Right-hand suspension arm of an indoor robot, carrying gearmotor and wheel. 1,000 a year. Datum: motor face and axle line, 62.5 mm above the floor.

- Motor: inboard, 42 mm across, 22 mm pilot, four M4 threads on a 35 mm circle. The same screws clamp a 44 mm bearing housing outboard.
- Hinge pin: 7.97 mm end, 69 ahead of the axle, 17.5 above the floor, clamped between a 16 mm collar inboard and a washer.
- Spring: upright, 16 mm across, 18 inboard, 35 behind the axle. Its foot stands 46 above the floor and presses with 25 N at rest and 46 at most. A fixed 8 mm post runs through it.
- Down stop: fixed pad, top 35 above the floor, 8.5 inboard, beside the spring.
- Swing: 4.2 degrees down, 4.7 up.
- Tyre centre 30 outboard, inner face 15: 49 N up, 48 along, 30 sideways.
- Stay 8 mm off the floor.

Motor, pin and spring can share one flat plate if the spring's seat is bent out of it. So the arm is 3 mm sheet, laser-cut with one bend, then zinc-plated.

The plate is weakest sideways. Just behind the pin's collar it is 33 mm high; the side force gives 30 x 61 and the travel force 48 x 28.5, together 3.2 N m on 49 mm³, or 65 MPa. The tyre's load, the spring and the side force at floor height also twist it there: 49 x 28.5, 25 x 19.5 and 30 x 26 make 2.7 N m, or 27 MPa of shear, which brings the plate to about 80 MPa in all. I choose S355, since a hard knock on the wheel bends the plate the same way and this steel yields half as high again as common S235.

The seat turns inboard at the tail, 20 mm wide. At the bend, 46 N gives about 28 MPa. Its slot is 14 x 10 mm round the 8 mm post: the seat shifts up to 2.7 mm along as the arm swings, and has 3. Its underside meets the stop pad.

The pin's hole is reamed to 8 mm after bending. The motor's pilot sits in a 22.3 mm hole.

The part in build123d (millimetres):

```python
"""Swing arm right.

The origin lies on the floor, midway between the robot's two drive wheels; -y is ahead and -x is the robot's right.
So the motor face is at x = -100, and the axle line at y = 0, z = 62.5.
"""

import math
from build123d import *

WHEEL_D = 125
AXLE_Z = WHEEL_D / 2
PLATE = 3
ARM_X, ARM_R = 100, 23.5  # motor face and boss of a swing arm
PIVOT_Y = -69
PIVOT_Z = 17.5
PIVOT_D = 8
SPRING_X = 82
SPRING_Y = 35
TAIL_Z = 43
MOTOR_PCD = 35
MOTOR_PILOT = 22
WAYS = {"x": Vector(1, 0, 0), "y": Vector(0, 1, 0), "z": Vector(0, 0, 1)}


def across(axis, at):
    """The sketch plane square to an axis; its coordinates are (y, z), (x, z) or (x, y)."""
    return {"x": Plane.YZ.offset(at), "y": Plane.XZ.offset(-at), "z": Plane.XY.offset(at)}[axis]


def polar(r, degrees, centre=(0, 0)):
    return centre[0] + r * math.cos(math.radians(degrees)), centre[1] + r * math.sin(math.radians(degrees))


def bolt_circle(d, count=4, start=45, centre=(0, 0)):
    return [polar(d / 2, start + 360 * k / count, centre) for k in range(count)]


def discs(spots, d):
    with BuildSketch() as sketch, Locations(*spots):
        Circle(d / 2)
    return sketch.sketch


def disc(d, centre=(0, 0)):
    return discs([centre], d)


def slots(spots, length, width, angle=0):
    with BuildSketch() as sketch, Locations(*spots):
        SlotOverall(length, width, rotation=angle)
    return sketch.sketch


def poly(points, r=0):
    turning = sum(a[0] * b[1] - a[1] * b[0] for a, b in zip(points, [*points[1:], points[0]]))
    with BuildSketch() as sketch:
        Polygon(*(points if turning > 0 else points[::-1]), align=None)
        if r:
            fillet(sketch.vertices(), r)
    return sketch.sketch


def inset_points(points, by, closed=True):
    """A polygon moved to its left, which is inward if it runs anticlockwise."""
    p, out = [Vector(*q) for q in points], []
    for k, here in enumerate(p):
        before = here - p[k - 1] if closed or k else p[1] - here
        after = p[(k + 1) % len(p)] - here if closed or k < len(p) - 1 else before
        a, b = (Vector(-v.Y, v.X).normalized() for v in (before, after))
        moved = here + (a + b) * (by / (1 + a.dot(b)))
        out.append((moved.X, moved.Y))
    return out


def folded(points, t, r=None):
    """The section of a bent sheet: the points follow one face, and the metal lies to their left."""
    p, other = [Vector(*q) for q in points], inset_points(points, t, closed=False)
    with BuildSketch() as sketch:
        add(poly([*points, *reversed(other)]))
        for k in range(1, len(p) - 1):
            left = (p[k] - p[k - 1]).cross(p[k + 1] - p[k]).Z > 0
            for corner, outside in ((points[k], left), (other[k], not left)):
                fillet(sketch.vertices().sort_by_distance(corner)[0], (r or t) + t * outside)
    return sketch.sketch


def pad(sketch, axis, start, end, mode=Mode.ADD):
    """Extrudes a sketch along an axis, from one coordinate to another."""
    return extrude(across(axis, start) * sketch, abs(end - start), dir=WAYS[axis] * math.copysign(1, end - start), mode=mode)


def pocket(sketch, axis, start, end):
    return pad(sketch, axis, start, end, Mode.SUBTRACT)


def holes(spots, d, axis, start, end):
    return pocket(discs(spots, d), axis, start, end)


def make_swing_arm_left():
    outer, tail = ARM_X + PLATE, SPRING_Y + 10
    outline = [(PIVOT_Y - 8, PIVOT_Z - 8), (PIVOT_Y + 14, PIVOT_Z - 8), (8, AXLE_Z - 21), (19, TAIL_Z + 10), (tail + 3, TAIL_Z + 10), (tail + 3, TAIL_Z + 24),
               (12, AXLE_Z + 18), (-16, AXLE_Z + 15), (PIVOT_Y - 8, PIVOT_Z + 12)]
    with BuildPart() as arm:
        pad(poly(outline, 2) + disc(2 * ARM_R, (0, AXLE_Z)), "x", ARM_X, outer)
        pad(folded([(SPRING_X - 10, TAIL_Z), (outer, TAIL_Z), (outer, TAIL_Z + 14)], PLATE), "y", SPRING_Y - 10, tail)
        pocket(slots([(SPRING_X, SPRING_Y)], 14, 10, 90), "z", TAIL_Z, TAIL_Z + PLATE)
        pocket(disc(MOTOR_PILOT + 0.3, (0, AXLE_Z)) + discs(bolt_circle(MOTOR_PCD, centre=(0, AXLE_Z)), 4.5), "x", ARM_X, outer)
        holes([(PIVOT_Y, PIVOT_Z)], PIVOT_D, "x", ARM_X, outer)
    return arm.part


with BuildPart() as arm:
    add(make_swing_arm_left())
    mirror(about=Plane.YZ, mode=Mode.REPLACE)

result = arm.part
```
